Owners of our robot vacuum pull the filter out of the dust bin's rear wall to wash or replace it. Please design the frame that holds the pleated paper.

The datum is the wall's outer face. The wall is 2.3 mm thick, with an opening of 154.2 × 46.2 mm. The paper block measures 146.9 × 38.9 mm and is 9.1 deep; it will be glued in. A foam collar, 3 mm thick, goes round the frame inside the opening and should be squeezed by about a third. A second foam gasket, also 3 mm, goes on the frame's outer face and presses against the robot's wall, 3.5 mm behind the datum, with the same squeeze.

The fan draws air outward through the filter at up to 2,000 Pa. Removal must need no tool, only a fingernail. The frame gets wet. Volume is 200,000 a year.

Washing and a simple shape point to an injection moulded ABS frame.

The collar sets the outside. With 2.1 mm left for 3 mm of foam, the body is 150 × 42 mm. Its walls are 1.4 mm thick, and it reaches 11 mm into the bin, so they cover the paper's full depth.

A flange stands 3.4 mm out all round, 1.3 mm past the opening's edge, so the frame cannot be pushed through into the bin. It is 1.4 mm thick, which leaves 2.1 mm for the outer gasket. Suction pulls the frame outward with 0.002 × 150 × 42 = 12.6 N. That load goes through the gasket into the robot's wall and helps the seal.

At each end a tab, 16 mm high, stands 1.4 mm off the bin's wall, so that a fingernail fits behind it. It ends 0.7 mm short of the robot's wall.

The model, in OpenSCAD:

```openscad
// Filter frame.

$fn = 96;

DRAFT = 0.6;
THIN_COVE = 0.8;  // radius in the inside corners of the thinner walls
FILTER_X = 75;
FILTER_H = 42;
CORNER = 2;
TAB_W = 16;
eps = 0.01;

// The filter's outline, grown, from z0 down to z1. It narrows downward by lean;
// over lengthens both ends along the same slope.
module filter_prism(grow, z0, z1, lean = 0, over = 0) {
    r = max(CORNER + grow, 0.6);
    depth = z0 - z1;
    hull()
        for (x = [-1, 1], y = [-1, 1])
            translate([x * (FILTER_X + grow - r), y * (FILTER_H / 2 + grow - r), z1 - over])
                cylinder(h = depth + 2 * over,
                         r1 = r - (depth + over) * tan(lean),
                         r2 = r + over * tan(lean));
}

// Half a section through the wall's root, with the wall's face at x = half.
module root_profile(half) {
    polygon([
        [0, eps],
        [half + THIN_COVE, eps],
        for (i = [0:24])
            let (a = 90 + i * 90 / 24)
            [half + THIN_COVE * (1 + cos(a)), THIN_COVE * (sin(a) - 1)],
        [0, -THIN_COVE]
    ]);
}

// Rounds the inside corner where the walls meet the flange.
module roots() {
    x = FILTER_X - CORNER;
    y = FILTER_H / 2 - CORNER;
    for (sx = [-1, 1], sy = [-1, 1])
        translate([sx * x, sy * y, 0])
            rotate_extrude() root_profile(CORNER);
    for (side = [0, 1]) {
        mirror([side, 0, 0])
            rotate([90, 0, 0])
                linear_extrude(2 * y, center = true) root_profile(FILTER_X);
        mirror([0, side, 0])
            rotate([90, 0, 90])
                linear_extrude(2 * x, center = true) root_profile(FILTER_H / 2);
    }
}

module pull_tab() {
    rotate([90, 0, 0])
        linear_extrude(TAB_W, center = true)
            polygon([
                [FILTER_X + 3, 0],
                [FILTER_X + 5.4, 0],
                [FILTER_X + 5.4, 1.4],
                [FILTER_X + 13, 1.4],
                [FILTER_X + 13, 2.8],
                [FILTER_X + 3.7, 2.8],
                [FILTER_X + 3.7, 1.4],
                [FILTER_X + 3, 1.4]
            ]);
}

difference() {
    union() {
        filter_prism(3.4, 1.4, 0);
        hull() {
            filter_prism(0, eps, -2.4);
            filter_prism(0, -2.4, -11, DRAFT);
        }
        roots();
        // a pull tab at each end stands off the bin's wall, for a fingernail
        for (side = [0, 1])
            mirror([side, 0, 0]) pull_tab();
    }
    filter_prism(-1.4, 1.4, -11, DRAFT, eps);
}
```
